Design the piece between a robot's J4 reducer and its forearm. Datum: the reducer's output face, z forward.

- Reducer: output disc 160 across, eight M8 on a 96 circle, 6 mm pin on it at 270°. Grease fills its 64 mm bore and needs a way out at the side. An O-ring in the disc's face, on a 78 circle, keeps the grease in.
- Forearm: face at z = 27, with a 160 H7 recess 5 deep, twelve M6 threads on a 216 circle, a 6 mm pin at 270°.
- Cable tube: pressed seat 46.08 across and 22 long; its 55 mm collar bears at z = 27.
- Stop: a steel block 20 wide at 90°, foot at radius 111, held by two M6 at z = 4 and 18. It reaches back over the housing and takes 10 kN sideways at radius 128, z = -15.5.
- Elbow housing: 242 across, ends at z = -5. Its zero mark is a notch in the rim at 180°, and the ring needs one to match.

Ring and forearm are joined first; the M8 screws then go in from the front. Peak torque 1,014 N m. Coolant splashes the outside. 400 a year.

Nearly everything here is round and concentric, so the ring is turned from a sawn disc, then milled for the stop and drilled. It moves with the forearm, and 6061-T6 keeps it light.

It is 242 mm across, flush with the housing, and stops 1 mm short of it. A 4 mm deep recess centres it on the reducer, and a 4 mm spigot centres the forearm.

The two screw circles are worked from opposite sides. The M6 heads are sunk from behind and the M8 heads from the front, where washers spread their load on the aluminium. Eight M8 screws at about 29 kN hold 8 × 29 × 0.15 × 0.048 = 1.7 kN m by friction.

The stop sits in a slot 10 mm deep, so its screws only hold it down. 

For the grease, an 8 mm hole at radius 30 meets a plugged M8x1 port from the rim.

The part in CadQuery (millimetres):

```python
"""J4 ring."""

import math
import cadquery as cq

WASHER_SEAT = 17
DRILL_POINT, JIG_POINT = 140, 118
LEAD_IN = 0.8
MARK = 3  # width of the zero marks
PILOT_PLAY, WIDE_PLAY = 0.04, 0.12  # on the diameter of a spigot; the wide one where no gear is centred by it
PLUG_THREAD = 8
PLUG_TAPPED = 14

R4_HEAD, R4_CIRCLE, R4_DOWEL = 160, 96, 6
S4_SHAFT = 45
PILOT = 4
BARREL_R = 121
J4_X = 268
ROOT_X = 295
ROOT_CIRCLE, ROOT_PILOT = 216, 160


def drilled(mouth, inward, steps, point=DRILL_POINT):
    """The tool for a hole of (diameter, depth) steps, which ends in the point of the drill."""
    profile, level = [(0, -1)], -1
    for d, depth in steps:
        profile += [(d / 2, level), (d / 2, depth)]
        level = depth
    profile.append((0, level + d / 2 / math.tan(math.radians(point / 2))))
    tool = cq.Workplane("XZ").polyline(profile).close().revolve(360, (0, 0), (0, 1))
    return cq.Workplane(obj=tool.val().moved(cq.Plane(mouth, normal=inward).location))


J4_STOP_SIZE, J4_STOP_SLOT = (50, 20, 28), 10  # the stop is let into the ring, so that its screws only hold it down
J4_RING_T, J4_RING_FLAT, J4_STOP_HOLES = ROOT_X - J4_X, BARREL_R - J4_STOP_SLOT, [4, 18]  # z = 0 lies on the J4 carrier
J4_RING_BORE = R4_HEAD + WIDE_PLAY - PILOT_PLAY
J4_BOLT_Z, ROOT_BOLT_Z = 18, 10
J4_OUTLET_Z, J4_OUTLET_R = 13, 30

outside = [
    (BARREL_R - 0.6, -PILOT),
    (BARREL_R, 0.6 - PILOT),
    (BARREL_R, J4_RING_T - 0.6),
    (BARREL_R - 0.6, J4_RING_T),
    ((ROOT_PILOT - WIDE_PLAY) / 2, J4_RING_T),
    ((ROOT_PILOT - WIDE_PLAY) / 2, J4_RING_T + 3.2),
    (ROOT_PILOT / 2 - LEAD_IN, J4_RING_T + 4),
]
inside = [
    (J4_RING_BORE / 2 + LEAD_IN, -PILOT),
    (J4_RING_BORE / 2, LEAD_IN - PILOT),
    (J4_RING_BORE / 2, 0),
    (S4_SHAFT / 2 + 0.5, 0),
    (S4_SHAFT / 2 + 0.5, J4_RING_T - 0.5),
    (S4_SHAFT / 2 + 1, J4_RING_T),
    (S4_SHAFT / 2 + 9, J4_RING_T),
    (S4_SHAFT / 2 + 13, J4_RING_T + 4),
]
ring = cq.Workplane("XZ").polyline(outside + inside[::-1]).close().revolve(360, (0, 0), (0, 1))

# carrier screws and their heads
carrier_heads = (
    cq.Workplane("XY", origin=(0, 0, J4_BOLT_Z))
    .polarArray(R4_CIRCLE / 2, 22.5, 360, 8)
    .circle(WASHER_SEAT / 2)
    .extrude(J4_RING_T + 5 - J4_BOLT_Z)
)
carrier_screws = (
    cq.Workplane("XY", origin=(0, 0, -1))
    .polarArray(R4_CIRCLE / 2, 22.5, 360, 8)
    .circle(9 / 2)
    .extrude(J4_BOLT_Z + 2)
)
ring = ring.cut(carrier_heads).cut(carrier_screws)

# dowel
ring = ring.cut(drilled((0, -R4_CIRCLE / 2, 0), (0, 0, 1), [(R4_DOWEL, R4_DOWEL + 2), (R4_DOWEL - 0.2, R4_DOWEL + 3.5)]))

# zero mark
zero_mark = (
    cq.Workplane("XY", origin=(0, 0, -PILOT - 1))
    .center(-BARREL_R - 3, 0)
    .slot2D(6 + MARK, MARK)
    .extrude(8 + PILOT + 1)
)
ring = ring.cut(zero_mark)

# root screws and their heads
root_heads = (
    cq.Workplane("XY", origin=(0, 0, -PILOT - 1))
    .polarArray(ROOT_CIRCLE / 2, 15, 360, 12)
    .circle(11 / 2)
    .extrude(ROOT_BOLT_Z + PILOT + 1)
)
root_screws = (
    cq.Workplane("XY", origin=(0, 0, ROOT_BOLT_Z - 1))
    .polarArray(ROOT_CIRCLE / 2, 15, 360, 12)
    .circle(6.6 / 2)
    .extrude(J4_RING_T + 2 - ROOT_BOLT_Z)
)
ring = ring.cut(root_heads).cut(root_screws)

# root dowel
ring = ring.cut(drilled((0, -ROOT_CIRCLE / 2, J4_RING_T), (0, 0, -1), [(6, 7), (5.8, 8.5)]))

# grease way, and the J4 grease outlet M8x1
ring = ring.cut(drilled((J4_OUTLET_R, 0, 0), (0, 0, 1), [(8, 15)]))
ring = ring.cut(
    drilled(
        (BARREL_R, 0, J4_OUTLET_Z),
        (-1, 0, 0),
        [(PLUG_THREAD, PLUG_TAPPED), (PLUG_THREAD - 1, BARREL_R - J4_OUTLET_R - 1)],
        JIG_POINT,
    )
)

# stop slot and stop screws
stop_slot = cq.Workplane("XY").box(J4_STOP_SIZE[1] + 0.1, J4_STOP_SLOT + 1, 70, centered=(True, False, True))
ring = ring.cut(stop_slot.translate((0, J4_RING_FLAT, 12)))
for z in J4_STOP_HOLES:
    ring = ring.cut(drilled((0, J4_RING_FLAT, z), (0, -1, 0), [(6, 14), (5, 16)]))

result = ring
```
